A shiny trim ring is wanted round the turning neck of a dashboard robot, to frame the joint and narrow the gap that crumbs fall into. It sits still in a round well 43 mm across and 2.3 mm deep, while a turntable 39.2 mm across turns inside it, flush with the well's top edge. The well's floor is 1.6 mm thick and may be pierced at 90, 210 and 330°, with at least 1 mm free below; the ring carries no load, sees -30 to 85 °C in a parked car, and is made 20,000 times a year.

ABS takes chrome plating well, so the ring is moulded in it and then plated with about 20 µm. It is 42.8 mm outside, which leaves 0.1 mm all round in the well for plating and scatter. With a width of 1.3 mm it still stands 0.5 mm clear of the turntable, which keeps out crumbs larger than that; finer grit still falls through.

It fills the well's depth, 2.3 mm, so its top is flush, with the edges rounded by 0.15 mm. Three tabs, 3 mm wide and 1.1 mm thick, reach 2.4 mm down through the floor. They keep the ring from turning and give the glue a hidden place. The rear tab ends 0.8 mm below the floor, so the gate goes on its end and no mark shows on the chrome.

The part in CadQuery (millimetres):

```python
"""Bright ring, drawn in its place in the robot: Z is the turntable's axis, the well's top edge is at z = 37.2 and its floor at 34.9, and 90° (+Y) is the rear."""

import cadquery as cq

DECK_Z = 37.2
TABLE_T = 1.8
RING_R = 21.4
RING_W = 1.3
RING_TAB_W = 3
RING_TAB_H = 2.4
TABLE_GAP = 0.5
TABLE_UNDER = DECK_Z - TABLE_T
WELL_Z = TABLE_UNDER - TABLE_GAP


def flat_ring(outer_r, width, thick):
    return cq.Workplane("XY").circle(outer_r).circle(outer_r - width).extrude(thick)


def ring_tabs(play=0.0):
    """Three tabs under the bright ring, or with play their slots in the well's floor."""
    band = (
        cq.Workplane("XY")
        .circle(RING_R - 0.1 + play)
        .circle(RING_R - RING_W + 0.1 - play)
        .extrude(-RING_TAB_H)
    )
    return (
        cq.Workplane("XY")
        .polarArray(RING_R, 90, 360, 3)
        .rect(6, RING_TAB_W + 2 * play)
        .extrude(-RING_TAB_H)
        .intersect(band)
    )


ring = (
    flat_ring(RING_R, RING_W, DECK_Z - WELL_Z)
    .faces(">Z")
    .edges()
    .fillet(0.15)
    .union(ring_tabs())
    .translate((0, 0, WELL_Z))
)

result = ring
```
